Please design a robot's forearm, from its twist gear to the wrist's pivot. Datum: the pivot, which crosses the forearm's axis at right angles.

Behind the pivot:
- Twist gear: 80 mm body, seat at 310 mm, twelve M3 on a 74 mm circle. The elbow's face is at 324 mm; leave a 1 mm gap.
- Twist: 160° each way, with a stop 2° beyond. The elbow's 5 mm stop pin stands 5 mm out of its face, 50 mm above the axis.
- A 32 × 7 mm bearing slides in just ahead of that seat; a 28 × 4 mm lip seal and a 15 mm cable tube follow on the axis.
- Wrist motor: 40 mm square, 107 mm long, parallel to the pivot and 129 mm behind it. Its flange and belt are on the left. Two M4 hold its plate, 29 mm above and below the motor's axis.

At the pivot:
- The wrist is 64 mm wide; its tail sweeps an 81 mm radius.
- Left: a 56 mm gear, back face 50 mm from the middle. Six M3 on a 66 mm circle hold its bearing housing.
- Right: a 48 mm trunnion seated 42 mm from the middle, with wires passing through it. Four M3 on a 55 mm circle hold it. A 5 mm stop pin, 36 mm ahead of the pivot, reaches into the wrist's groove.
- Mastering: a 5 mm key is laid across each joint, in slots on top. Their floors lie 57.5 mm above the axis at the elbow's face, and 48.5 mm above it at the wrist's left side, 30 mm behind the pivot.

The load is 2 kg, 185 mm beyond the pivot. Slurry splashes it. Every gram loads the shoulder. Yearly need: 300.

Strength hardly matters here. The load bends the root with 20 N × 0.51 m = 10 Nm, well under 1 MPa in a box of 112 × 118 mm with 4 mm walls. Stiffness, room for the motor and true seats decide the shape, so it is an A356 sand casting, treated to T6 and milled from four sides.

The root is a crowned box with a sleeve inside for the twist gear. Ahead it becomes a fork with a 68 mm gap, 2 mm clear of the wrist on each side. The fork's floor lies 87 mm behind the pivot, 6 mm beyond the tail's sweep.

Both outer sides are milled flat at 50 mm from the middle, so the motor lies across with belt and wires on opposite sides. The left cheek is 16 mm thick to hold the gear. The right one is milled 8 mm deep as a way for the wires. One core forms the room and another the fork. Thick places beside the thin walls call for an X-ray of the first castings.

The model, in CadQuery:

```python
"""Forearm. X runs forward along its axis, Y to the left and Z up; the wrist's pivot (J5) lies at x = 400, and the forearm twists about X (J4)."""

from math import cos, radians, sin, sqrt, tan
import cadquery as cq

FOREARM = 400
LIMITS = {"J4": (-160, 160)}
OVERRUN = 2
KEY_W, KEY_L, KEY_DEEP = 5, 6, 1.5  # the key's slot in each link
WALL = 5
THIN_WALL = 4
DRAFT, STOCK, CORE_PRINT = 1, 2, 20
JOINT_GAP = 1
LEAD_IN = 0.5
PRESS = 0.02
K5 = 0.01  # interference of a bearing's ring, or its play where it slides
PITCH = {3: 0.5, 4: 0.7}


def polar(r, angle, x=0, y=0):
    return (x + r * cos(radians(angle)), y + r * sin(radians(angle)))


def circle_of(pcd, count, first=0):
    return [polar(pcd / 2, first + 360 * k / count) for k in range(count)]


def corners(w, h, x=0, y=0):
    return [(x + i * w / 2, y + j * h / 2) for i, j in ((1, 1), (-1, 1), (-1, -1), (1, -1))]


TUBE_PLAY = 0.1
SPUR = 14
CROWN, CROWN_R, EDGE_R = 59, 105, 7
NOSE_X = 76
TWIST_BUNDLE_R = 4.7
GEAR17 = dict(od=80, long=31, outer=circle_of(74, 12, 15))
TWIST_GEAR_X = 59
TWIST_FACE_X = TWIST_GEAR_X + GEAR17["long"]
TWIST_TUBE_D = 15
TWIST_STOP_R = 50
TUBE_BOSS_D, TUBE_BOSS_END, INPUT_SEAL_DEEP = 24, 134, 12.5
PITCH_CENTRES = 129
MOTOR_PLATE_BOLTS = [(0, 29), (0, -29)]
GEAR14_D = 56
PITCH_HOUSING_BOLTS = circle_of(66, 6, 0)
TRUNNION_Y = -42
TRUNNION_PILOT = 48
TRUNNION_BOLTS = circle_of(55, 4, 45)
PITCH_STOP_R = 36
STOP_PIN = 5
STOP_GROOVE = 6
FORE_HALF, FORE_ROOT, FORK_HALF, CHEEK_Y, CHEEK_R, CROTCH_X, CROTCH_TOP = 56, NOSE_X + JOINT_GAP, 34, 50, 46, 313, 304
SIDE_X = 208
BELT_NOSE_R = 40.5
BELT_NOSE_ANGLES = (30, -30)
RIGHT_BOLTS = [(266, 39.5), (214, -37), (335, -39.5), polar(40, 58, FOREARM), polar(40, -30, FOREARM)]
LEFT_BOLTS = [*corners(150, 76, 292), (310, 38), (310, -38), *(polar(BELT_NOSE_R, angle, FOREARM) for angle in BELT_NOSE_ANGLES)]
LID_X = 248
LID_Z = 53
LID_L = 108
LID_W = 62
LID_BOLTS = corners(96, 52)
ACCESSORY_HOLES, ACCESSORY_SEAT = [(213, -44), (321, -44)], 46
FORE_BRIDGE_X, CHEEK_TIE, FORE_EARTH = 208, (328, 0), (308, 22)
PITCH_KEY_X, PITCH_KEY_Z = -30, 48.5  # from the J5 axis


def up(z, x=0, y=0):
    return cq.Plane((x, y, z), (1, 0, 0), (0, 0, 1))


def left(y, x=0, z=0):
    return cq.Plane((x, y, z), (1, 0, 0), (0, 1, 0))


def right(y, x=0, z=0):
    return cq.Plane((x, y, z), (1, 0, 0), (0, -1, 0))


def front(x, y=0, z=0):
    return cq.Plane((x, y, z), (0, 1, 0), (1, 0, 0))


def back(x, y=0, z=0):
    return cq.Plane((x, y, z), (0, -1, 0), (-1, 0, 0))


def outline(plane, points, r=0):
    """A polygon on the plane; a third number rounds that corner, r all the others."""
    sketch = cq.Sketch().polygon([p[:2] for p in [*points, points[0]]])
    for x, y, *own in points:
        if radius := own[0] if own else r:
            sketch = sketch.vertices(cq.selectors.NearestToPointSelector((x, y, 0))).fillet(radius).reset()
    return cq.Workplane(plane).placeSketch(sketch)


def oblong(plane, w, h, r, x=0, y=0):
    return outline(plane, corners(w, h, x, y), r)


def crowned(plane, half, length, inset=0):
    """Length of the forearm's section: flat sides under a crown."""
    half, top, radius = half - inset, CROWN - inset, CROWN_R - inset
    edge = top - radius + sqrt(radius**2 - half**2)
    return (
        cq.Workplane(plane)
        .moveTo(half, edge)
        .threePointArc((0, top), (-half, edge))
        .lineTo(-half, -edge)
        .threePointArc((0, -top), (half, -edge))
        .close()
        .extrude(length)
        .edges("|X")
        .fillet(EDGE_R)
    )


def lean(length):
    return length * tan(radians(DRAFT))


def drilled(plane, spots, profile):
    """Round tools at the spots on the plane, from a profile of radius and height."""
    tool = cq.Workplane("XZ").polyline(profile).close().revolve(360, (0, 0, 0), (0, 1, 0)).val()
    return cq.Workplane(plane).pushPoints(spots).eachpoint(lambda loc: tool.moved(loc), True)


def pocket(plane, w, h, r, stock):
    """A pocket or step with round corners, whose floor is the plane."""
    return oblong(plane, w, h, r).extrude(stock)


def bore(plane, d, depth, fit=False):
    """A round seat below the plane; one that fits has a lead-in."""
    mouth = [(d / 2 + LEAD_IN, 0), (d / 2, -LEAD_IN)] if fit else [(d / 2, 0)]
    return drilled(plane, [(0, 0)], [(0, 0), *mouth, (d / 2, -depth), (0, -depth)])


def holes(plane, spots, d, depth, kind="drill"):
    """Holes below the plane: "drill", "tap", "ream", or "flat" for counterbores and spot faces."""
    # Diameter and full depth of the first drill
    drill, deep = d, depth
    if kind == "tap":
        drill, deep = d - PITCH[d], depth + 2 * PITCH[d]
    elif kind == "ream":
        drill, deep = d - 0.2, depth + 1
    point = 0 if kind == "flat" else drill / 2 / tan(radians(70))
    steps = [(d / 2, -depth), (drill / 2, -depth)] if drill != d else []
    return drilled(plane, spots, [(0, 0), (d / 2, 0), *steps, (drill / 2, -deep), (0, -deep - point)])


def key_slot(floor, stock=KEY_DEEP):
    """A slot for the mastering key, along the floor's X and open at the link's edge, where the floor's origin lies."""
    return pocket(floor, 2 * KEY_L, KEY_W, 2.2, stock + 0.5)


def core_block(prism, r=3):
    """A prism along X with rounded ends, which leaves fillets in the casting."""
    return prism.faces("<X or >X").edges().fillet(r)


def tie_bar(x, top, half, thick=8):
    """A bar across a casting, with a spur that reaches past x along the harness."""
    bar = oblong(cq.Plane.named("XZ"), thick, thick, 2, x - SPUR, top - thick / 2).extrude(half, both=True)
    return bar.union(oblong(front(x - SPUR, 0, top - thick / 2), 6, thick - 1, 2).extrude(SPUR + 6))


LID_FACE = up(LID_Z, LID_X)
PITCH_MOTOR_X = FOREARM - PITCH_CENTRES
PITCH_MOTOR_FACE = left(CHEEK_Y, PITCH_MOTOR_X)
TRUNNION_FACE = right(TRUNNION_Y, FOREARM)
WIRE_WAY_X, WIRE_WAY_W, WIRE_WAY_H, WIRE_WAY_R = FOREARM - 52, 167, 70, 34  # way of the wrist's wires


def forearm_skin():
    start, touch, r = FORE_ROOT - STOCK, 82, CHEEK_R + lean(CHEEK_Y)
    nose = [polar(r, side * touch, FOREARM) for side in (1, -1)]
    rise = [polar(130, side * (touch + 90), *end) for side, end in zip((1, -1), nose)]
    side_view = (
        cq.Workplane("XZ")
        .moveTo(*nose[1])
        .threePointArc((FOREARM + r, 0), nose[0])
        .lineTo(*rise[0])
        .lineTo(0, rise[0][1])
        .lineTo(0, rise[1][1])
        .lineTo(*rise[1])
        .close()
        .extrude(FORE_HALF + 1, taper=DRAFT)
        .mirror("XZ", union=True)
    )
    skin = crowned(front(start), FORE_HALF, FOREARM + r + 1 - start).intersect(side_view)
    for plane in (left(CHEEK_Y + STOCK), right(-CHEEK_Y - STOCK)):
        skin = skin.cut(oblong(plane, 300, 140, 0, SIDE_X + 1 + 150).extrude(10))
    return skin


def forearm_room():
    start, neck = FORE_ROOT + 9, SIDE_X - 30
    room = (
        core_block(crowned(front(start), FORE_HALF, SIDE_X - THIN_WALL - 1 - start, THIN_WALL))
        .union(crowned(front(neck), 44.2, CROTCH_TOP - 3 - neck, THIN_WALL + 0.2))
        .union(core_block(oblong(front(neck), 2 * (CHEEK_Y - THIN_WALL), 62, 6).extrude(64)))
        .union(core_block(oblong(front(CROTCH_X - WALL), 78, 74, 6).extrude(-20)))
    )
    # Roof and bosses under the top plate, sleeve of the J4 gear, bosses of its bearing and of the cable tube, and the harness bridge
    sleeve, floor = GEAR17["od"] / 2 + THIN_WALL, TWIST_FACE_X + 10
    gear_sleeve = outline(
        cq.Plane.named("XY"),
        [
            (TUBE_BOSS_END, 0),
            (TUBE_BOSS_END, TUBE_BOSS_D / 2),
            (floor + 7, TUBE_BOSS_D / 2 + 1),
            (floor + 7, 17),
            (floor, 22),
            (floor, sleeve, 3),
            (FORE_ROOT, sleeve),
            (FORE_ROOT, 0),
        ],
    ).revolve(360, (0, 0, 0), (1, 0, 0))
    room = (
        room.cut(oblong(up(LID_Z - THIN_WALL, LID_X), LID_L + 12, 2 * FORE_HALF, 0).extrude(10))
        .cut(cq.Workplane(LID_FACE).pushPoints(LID_BOLTS).circle(11 / 2).extrude(-10))
        .cut(gear_sleeve)
        .cut(tie_bar(FORE_BRIDGE_X, -TWIST_BUNDLE_R, FORE_HALF))
    )
    return (
        room.union(oblong(up(LID_Z - 12, LID_X), LID_L - 24, LID_W - 15, 6).extrude(17 + CORE_PRINT))
        .union(oblong(left(30, PITCH_MOTOR_X - 3), 56, 46, 5).extrude(22 + CORE_PRINT, taper=DRAFT))
        .union(oblong(right(-30, PITCH_MOTOR_X - 6), 70, 66, 6).extrude(22 + CORE_PRINT, taper=DRAFT))
        .union(
            oblong(right(TRUNNION_Y - STOCK, WIRE_WAY_X), WIRE_WAY_W - 3 * STOCK, WIRE_WAY_H - 3 * STOCK, WIRE_WAY_R - 3)
            .extrude(8 + CORE_PRINT)
        )
        .union(cq.Workplane(right(-FORK_HALF, FOREARM)).circle(TRUNNION_PILOT / 2 - STOCK).extrude(CHEEK_Y - FORK_HALF))
    )


def fork_gap():
    high = CROWN + CORE_PRINT
    half = [(FOREARM + CHEEK_R + CORE_PRINT, high), (CROTCH_TOP, high), (CROTCH_TOP, CROWN - 4), (CROTCH_X, CROWN - 20, 6)]
    points = half + [(x, -z, *r) for x, z, *r in half[::-1]]
    return outline(cq.Plane.named("XZ"), points).extrude(FORK_HALF, taper=DRAFT).mirror("XZ", union=True)


def stop_groove():
    """The J4 stop: an arc groove about the forearm's axis, and its round ends."""
    plane, depth = back(FORE_ROOT), 5
    start, end = 90 + LIMITS["J4"][0] - OVERRUN, 90 + LIMITS["J4"][1] + OVERRUN
    arc = (
        cq.Workplane("XZ")
        .moveTo(TWIST_STOP_R, -depth / 2)
        .rect(STOP_GROOVE, depth)
        .revolve(end - start, (0, 0, 0), (0, 1, 0))
        .rotate((0, 0, 0), (0, 0, 1), start)
    )
    ends = (
        cq.Workplane(plane)
        .pushPoints([polar(TWIST_STOP_R, angle) for angle in (start, end)])
        .circle(STOP_GROOVE / 2)
        .extrude(-depth)
    )
    return [cq.Workplane(obj=arc.val().moved(plane.location)), ends]


FOREARM_CUTS = [
    # seat of the belt cover
    pocket(left(CHEEK_Y, SIDE_X - 1 + 130), 260, 130, 11, FORE_HALF - CHEEK_Y + 1),
    # hollow of the left cheek
    pocket(left(FORK_HALF + THIN_WALL, 337), 48, 64, 11, CHEEK_Y - FORK_HALF - THIN_WALL),
    # seat of the J5 gear
    bore(left(CHEEK_Y, FOREARM), GEAR14_D, CHEEK_Y - FORK_HALF + 1, fit=True),
    # bearing housing screws
    holes(left(CHEEK_Y, FOREARM), PITCH_HOUSING_BOLTS, 3, 8, "tap"),
    # belt cover screws
    holes(left(CHEEK_Y), LEFT_BOLTS, 3, 7, "tap"),
    # motor plate screws
    holes(PITCH_MOTOR_FACE, MOTOR_PLATE_BOLTS, 4, 12.5, "tap"),
    # seat of the motor cover
    pocket(right(-CHEEK_Y, SIDE_X - 1 + 130), 260, 130, 11, FORE_HALF - CHEEK_Y + 1),
    # way of the wrist's wires
    pocket(right(TRUNNION_Y, WIRE_WAY_X), WIRE_WAY_W, WIRE_WAY_H, WIRE_WAY_R, CHEEK_Y + TRUNNION_Y),
    # hollows of the right cheek
    *[pocket(right(-FORK_HALF - THIN_WALL, 343, z), 58, 25, 6.5, -TRUNNION_Y - FORK_HALF - THIN_WALL) for z in (20, -20)],
    # seat of the trunnion
    bore(TRUNNION_FACE, TRUNNION_PILOT, 1 - TRUNNION_Y - FORK_HALF, fit=True),
    # trunnion and tie mount screws
    holes(TRUNNION_FACE, [*TRUNNION_BOLTS, (CHEEK_TIE[0] - FOREARM, CHEEK_TIE[1])], 3, 9.5, "tap"),
    # earth screw
    holes(right(TRUNNION_Y), [FORE_EARTH], 4, 7, "tap"),
    # J5 stop pin
    holes(right(-CHEEK_Y, FOREARM), [(PITCH_STOP_R, 0)], STOP_PIN - PRESS, CHEEK_Y - FORK_HALF + 1, "ream"),
    # motor cover screws
    holes(right(-CHEEK_Y), RIGHT_BOLTS, 3, 7, "tap"),
    # root
    pocket(back(FORE_ROOT), 2 * FORE_HALF + 4, 2 * CROWN + 4, 0, STOCK + 1),
    # pilot of the J4 gear
    bore(back(FORE_ROOT), GEAR17["od"], TWIST_FACE_X - FORE_ROOT, fit=True),
    # sliding seat of the 6804
    bore(back(TWIST_FACE_X), 32 + K5, 7.3, fit=True),
    # seat of the input seal
    bore(back(TWIST_FACE_X + 7.3), 28, INPUT_SEAL_DEEP - 7.3, fit=True),
    # relief for the shaft's end
    bore(back(TWIST_FACE_X + INPUT_SEAL_DEEP), 24, 2),
    # seat of the cable tube
    holes(back(TWIST_FACE_X + INPUT_SEAL_DEEP), [(0, 0)], TWIST_TUBE_D + TUBE_PLAY, TUBE_BOSS_END + 1 - TWIST_FACE_X - INPUT_SEAL_DEEP),
    # J4 gear screws
    holes(back(TWIST_FACE_X), GEAR17["outer"], 3, 11.5, "tap"),
    # J4 stop
    *stop_groove(),
    # seat of the top plate
    pocket(up(LID_Z, LID_X + 19), LID_L + 40, 100, 11, CROWN - LID_Z + 1),
    # top plate screws
    holes(LID_FACE, LID_BOLTS, 3, 7, "tap"),
    # seats of the blanking screws
    holes(up(CROWN - 6), ACCESSORY_HOLES, 7, CROWN - 6 - ACCESSORY_SEAT, "flat"),
    # accessory holes
    holes(up(ACCESSORY_SEAT), ACCESSORY_HOLES, 3, 7, "tap"),
    # slots of the mastering key
    key_slot(up(CROWN - KEY_DEEP, FORE_ROOT)),
    key_slot(cq.Plane((FOREARM + PITCH_KEY_X, FORK_HALF, PITCH_KEY_Z), (0, 1, 0), (0, 0, 1)), 2 * KEY_DEEP),
]

forearm = forearm_skin().cut(forearm_room()).cut(fork_gap())
for tool in FOREARM_CUTS:
    forearm = forearm.cut(tool)

result = forearm
```
